On a robot arm, this link swings 90 degrees each way about the last wrist axis and carries the tool flange. It straddles a barrel 63 mm in diameter and 79 mm long. With the axis's centre as datum, the drive's output face lies 40 mm to one side: a 15 mm pilot bore, four M2.5 threads on a 32 mm circle and a 2 mm dowel. On both sides a 15 mm stub axle with a 26.5 mm flange is held by three M2 screws on a 20.5 mm circle, under a 40 mm cap. At full swing, pin heads on the barrel reach 40.7 mm toward the link. The tool flange seats 57 mm below the axis with a 54 mm spigot, 10 mm long, and has four radial M2.5 threads at 52 mm. Peak torque is 19 N·m, with 5 kg at the flange; 100 a year.

The link must wrap round the barrel and end in a round collar, with accurate seats in three directions. Milling it from a 6061 block on five sides does that without a casting tool, which 100 a year would hardly repay. It is painted white.

The slot is 80 mm wide, 0.5 mm clear of the barrel at each end. Its floor lies 42 mm below the axis, because the pin heads reach 40.7 mm at full swing. The collar's bore stops at 46 mm, which leaves a 4 mm floor between slot and tool flange.

Under the screw heads each cheek is 4 mm thick, so short M2.5 screws reach the output. Outside that, the cheek grows to 9.5 mm round a 38 mm pocket. The pocket holds the axle's flange and the screw heads, and the cap closes it. The collar is 64 mm across, 5 mm thick round the spigot, with countersunk holes for the four radial screws.

The model, in build123d:

```python
"""Wrist fork. Swings on joint 7 and ends in the collar of the tool flange."""

import math
from bisect import bisect
from functools import cache
from itertools import accumulate
from types import SimpleNamespace as Sizes
from build123d import *

CRANK_R = 26
WRIST_BARREL_HALF = 39.5
WRIST_HALF = 48.5
WRIST_FLOOR, WRIST_CAP_D, COLLAR_D, COLLAR_END = 42, 40, 64, 57
COLLAR_BORE = 54
COLLAR_SCREW_Z = 52
WRIST_ROWS = [(-28, -6, 6, -44.5, 44.5, 5), (-26, -13, 13, -46.5, 46.5, 6), (-20, -21, 21, -48.5, 48.5, 7), (-10, -27, 27, -49.5, 49.5, 8), (0, -29, 29, -49.5, 49.5, 8),
              (10, -28, 28, -49.5, 49.5, 8), (20, -24, 24, -49.5, 49.5, 6), (30, -20, 20, -47.5, 47.5, 4), (37, -22, 22, -42.5, 42.5, 3), (43, -30, 30, -36, 36, 2.2),
              (48, -32, 32, -32, 32, 2), (COLLAR_END, -32, 32, -32, 32, 2)]
SMALL = Sizes(name="S", d=60, pcd=55, race=45, link_pcd=32, flex=35.6, spline_d=50, spline_pcd=44, spigot=(38, 2), hub=(14, 23), hub_pcd=19, hub_t=2.4,
              body=46, stator=42, rotor=24, pilot=15, bearing=21, shaft=12, rear=18, tube=10, bore=9, tail=(15, 4), encoder=23,
              board=45.5, board_pcd=40, board_hole=10, dowel=2, dowel_at=0, cheek=4, holding=(39, 14, 0.32), trunnion=(26.5, 2.5, 20.5, 2, 6),
              lip=4.5, spline=10.5, face=15.3, ring=20.3, cup=28.2, sensor=31.2, flange=35.5, winding=46.2, brake=60.5,
              mount=(2.5, 4, 25), tie=(2.5, 2, 20), link=(2.5, 4, 8), spline_screw=(3, 8, 12), hub_screw=(2, 12, 5), brake_screw=(2, 3, 6),
              ratio=100, watts=120, motor_torque=0.22, motor_lead=2.2, rated=14, peak=19)
TRUNNION_ANGLES = (60, 180, 300)
CAP_T = 2
ALONG_DOWN = Plane((0, 0, 0), x_dir=(0, 0, -1), z_dir=(0, -1, 0))  # stations run down; depths are back, front


def oval(x, y0, y1, z0, z1, n):
    """The section of a sculpted body at station x."""
    y, half, mid, edges = (y0 + y1) / 2, (y1 - y0) / 2, (z0 + z1) / 2, []
    for high in (z1 - mid, z0 - mid):
        turns = [k * math.pi / 400 for k in range(401)]
        rise = [abs(math.sin(t)) ** (2 / n) if 0 < k < 400 else 0 for k, t in enumerate(turns)]
        fine = [Vector(x, y + half * math.copysign(abs(math.cos(t)) ** (2 / n), math.cos(t)), mid + high * r) for t, r in zip(turns, rise)]
        run = [0, *accumulate((b - a).length for a, b in zip(fine, fine[1:]))]
        spots = [(bisect(run, s := run[-1] * k / 16) - 1, s) for k in range(1, 16)]
        points = [fine[0], *(fine[i] + (fine[i + 1] - fine[i]) * ((s - run[i]) / (run[i + 1] - run[i])) for i, s in spots), fine[-1]]
        ways = [Vector(0, 0, way * high).normalized() * (run[-1] / 16) for way in (1, -1)]
        edges.append(Edge.make_spline(points, ways, parameters=list(range(17)), scale=False))
    return Wire(edges)


def even(rows, count):
    """Rows at even steps, on curves that pass through the given ones and never overshoot them."""
    steps = [math.hypot(b[0] - a[0], max(abs(v - u) for u, v in zip(a[1:5], b[1:5]))) for a, b in zip(rows, rows[1:])]
    rates = [[(v - u) / h for u, v in zip(a, b)] for a, b, h in zip(rows, rows[1:], steps)]
    slopes = [rates[0], *([2 * p * q / (p + q) if p * q > 0 else 0 for p, q in zip(a, b)] for a, b in zip(rates, rates[1:])), rates[-1]]
    out = []
    for i in range(count):
        s, k = i * sum(steps) / (count - 1), 0
        while k < len(steps) - 1 and s > steps[k]:
            s, k = s - steps[k], k + 1
        t, h = s / steps[k], steps[k]
        out.append([(1 + 2 * t) * (1 - t) ** 2 * a + t * (1 - t) ** 2 * h * p + t * t * (3 - 2 * t) * b + t * t * (t - 1) * h * q
                    for a, b, p, q in zip(rows[k], rows[k + 1], slopes[k], slopes[k + 1])])
    return out


def sculpted(rows, at, wall=0.0, closed=False, count=22):
    """A smooth solid through the rows; with a wall, the room inside it, which runs past open ends."""
    if wall and closed:
        middle = [(a + b) / 2 for a, b in zip(rows[0], rows[-1])][0]
        share = 1 - wall / (rows[-1][0] - middle)
        rows = [(middle + (r[0] - middle) * share, *(r[i] + wall * (1 if i % 2 else -1) for i in range(1, 5)), r[5]) for r in rows]
    elif wall:
        near = [(rows[max(k - 1, 0)], rows[min(k + 1, len(rows) - 1)]) for k in range(len(rows))]
        rows = [(r[0] + (k == len(rows) - 1) - (k == 0),
                 *(r[i] + wall * math.hypot(1, (b[i] - a[i]) / (b[0] - a[0])) * (1 if i % 2 else -1) for i in range(1, 5)), r[5])
                for k, (r, (a, b)) in enumerate(zip(rows, near))]
    return Solid.make_loft([at * oval(*r) for r in even(rows, count)])


def chamfered(points):
    """A polygon's corners; a third number on a corner is its chamfer."""
    out = []
    for before, p, after in zip(points[-1:] + points[:-1], points, points[1:] + points[:1]):
        if len(p) == 2:
            out.append(p)
            continue
        for q in (before, after):
            share = p[2] / math.dist(p[:2], q[:2])
            out.append((p[0] + (q[0] - p[0]) * share, p[1] + (q[1] - p[1]) * share))
    return out


def half_section(points, plane=Plane.XZ):
    """The sketch that a turned piece is revolved from: (radius, z), with a chamfer as a third number."""
    return plane * Face(Wire.make_polygon(chamfered(points)))


def outline(points, plane=Plane.XY):
    """A sketch from its corners; a third number on a corner is its radius."""
    face = Face(Wire.make_polygon([p[:2] for p in points]))
    if face.normal_at().Z < 0:
        face = Face(Wire.make_polygon([p[:2] for p in points[::-1]]))
    for p in points:
        if len(p) == 3:
            face = face.fillet_2d(p[2], [min(face.vertices(), key=lambda v: math.dist((v.X, v.Y), p[:2]))])
    return plane * face


def both_sides(points):
    """The whole outline from its right half."""
    return points + [(-p[0], *p[1:]) for p in points[::-1]]


def facing(at, way):
    """A place on a face that looks along way."""
    return Plane(origin=at, z_dir=way).location


def polar(radius, angle, z=0.0):
    return Vector(radius * math.cos(math.radians(angle)), radius * math.sin(math.radians(angle)), z)


def circle_of(pcd, angles, z=0.0, way=1, frame=Location()):
    """Places on a bolt circle, on a face that looks along +z or -z."""
    return [frame * facing(polar(pcd / 2, a, z), (0, 0, way)) for a in angles]


def round_the(diameter, angles, z):
    """Places round a cylinder, looking outward."""
    return [facing(polar(diameter / 2, a, z), polar(1, a)) for a in angles]


def spaced(count, first=0.0):
    return [first + k * 360 / count for k in range(count)]


PITCH = {2: 0.4, 2.5: 0.45, 3: 0.5, 4: 0.7, 5: 0.8, 6: 1, 8: 1.25, 10: 1.5, 12: 1.75, 16: 2}
CLEAR = {2: 2.4, 2.5: 2.9, 3: 3.4, 4: 4.5, 5: 5.5, 6: 6.6, 8: 9, 10: 11}
HEAD = {2: 3.8, 2.5: 4.5, 3: 5.5, 4: 7, 5: 8.5, 6: 10, 8: 13, 10: 16}
DRILL_POINT = math.tan(math.radians(20))


def holes(places, d, depth, kind="drill", blind=False, seat=None, sink=0.0):
    """Holes from the places inward. kind: drill, tap, ream or flat (bottomed); seat: a counterbore's diameter and depth; sink: a countersink's diameter."""
    wall = [(seat[0] / 2, 0), (seat[0] / 2, -seat[1]), (d / 2, -seat[1])] if seat else [(sink / 2, 0), (d / 2, (d - sink) / 2)] if sink else [(d / 2, 0)]
    wall.append((d / 2, -depth))
    if blind and kind in ("tap", "ream"):
        pilot, more = (d - PITCH[d], 2 * PITCH[d]) if kind == "tap" else (d - 0.2, 0.8)
        wall += [(pilot / 2, -depth), (pilot / 2, -depth - more)]
    tip = wall[-1][1] - (wall[-1][0] * DRILL_POINT if blind and kind != "flat" else 0)
    tool = Solid.revolve(half_section([(0, 0), *wall, (0, tip)]), 360, Axis.Z)
    add([place * tool for place in places], mode=Mode.SUBTRACT)


def posts(places, d, length, mode=Mode.ADD):
    """Bosses (or round pockets) from the places inward."""
    add([place * Pos(0, 0, -length) * Solid.make_cylinder(d / 2, length) for place in places], mode=mode)


def slab(x=(-400, 400), y=(-400, 400), z=(-400, 2000)):
    """All that lies between these planes."""
    return Solid.make_box(x[1] - x[0], y[1] - y[0], z[1] - z[0], Plane((x[0], y[0], z[0])))


def fork_skin(rows, count):
    """It runs out straight at its seam."""
    seam, *section = rows[-1]
    return (sculpted([*rows, (seam + 16, *section)], ALONG_DOWN, count=count) & slab(z=(-seam, 100))).solid()


@cache
def wrist_skin():
    return fork_skin(WRIST_ROWS, 30)


def axes_at(origin, z, x):
    return Plane(origin=origin, x_dir=x, z_dir=z).location


X, Y, Z = Vector(1, 0, 0), Vector(0, 1, 0), Vector(0, 0, 1)
JOINT_7 = axes_at((0, -WRIST_BARREL_HALF - 0.5, 0), -Y, X)


def far_side(joint):
    """The matching face of a fork's other cheek."""
    return joint * Pos(0, 0, -2 * joint.position.length) * Rot(180, 0, 0)


def link_angles(j):
    return spaced(j.link[1], 180 / j.link[1])


def trunnion_threads(j, cheek):
    holes(circle_of(j.trunnion[2], TRUNNION_ANGLES, j.cheek, 1, cheek), j.trunnion[3], j.cheek, "tap")


def output_holes(j, at, thickness, under_head=None):
    """The screw holes of a link that lies on a joint's output face."""
    sunk = thickness - (under_head or j.cheek)
    holes(circle_of(j.link_pcd, link_angles(j), thickness, 1, at), CLEAR[j.link[0]], thickness, seat=(HEAD[j.link[0]] + 0.5, sunk) if sunk else None)


def fork_bores(j, joint, outside, cap_d):
    """Both cheeks of a fork: the trunnion's bore, and the pocket under the cap."""
    for cheek in (joint, far_side(joint)):
        top = outside - joint.position.length
        revolve(cheek * half_section([(0, -0.01), (j.pilot / 2, -0.01), (j.pilot / 2, j.cheek, 0.3), (cap_d / 2 - 1, j.cheek), (cap_d / 2 - 1, top - CAP_T),
                                      (cap_d / 2 + 0.1, top - CAP_T), (cap_d / 2 + 0.1, top + 6), (0, top + 6)]), Axis(cheek), mode=Mode.SUBTRACT)
        trunnion_threads(j, cheek)
    output_holes(j, joint, j.cheek)
    holes(circle_of(j.link_pcd, [j.dowel_at], j.cheek, 1, joint), j.dowel, j.cheek, "ream")


with BuildPart() as fork:
    add(wrist_skin())
    extrude(outline(both_sides([(CRANK_R + 4, -WRIST_FLOOR, 6.5), (WRIST_BARREL_HALF + 0.5, -35, 6.5), (WRIST_BARREL_HALF + 0.5, 80)]), Plane.YZ), 80, both=True, mode=Mode.SUBTRACT)
    fork_bores(SMALL, JOINT_7, WRIST_HALF, WRIST_CAP_D)
    posts([facing((0, 0, -COLLAR_END - 1), -Z)], COLLAR_BORE, COLLAR_END - WRIST_FLOOR - 3, Mode.SUBTRACT)
    holes(round_the(COLLAR_D + 0.6, spaced(4), -COLLAR_SCREW_Z), CLEAR[2.5], 5.8, sink=6.2)

result = fork.part
```
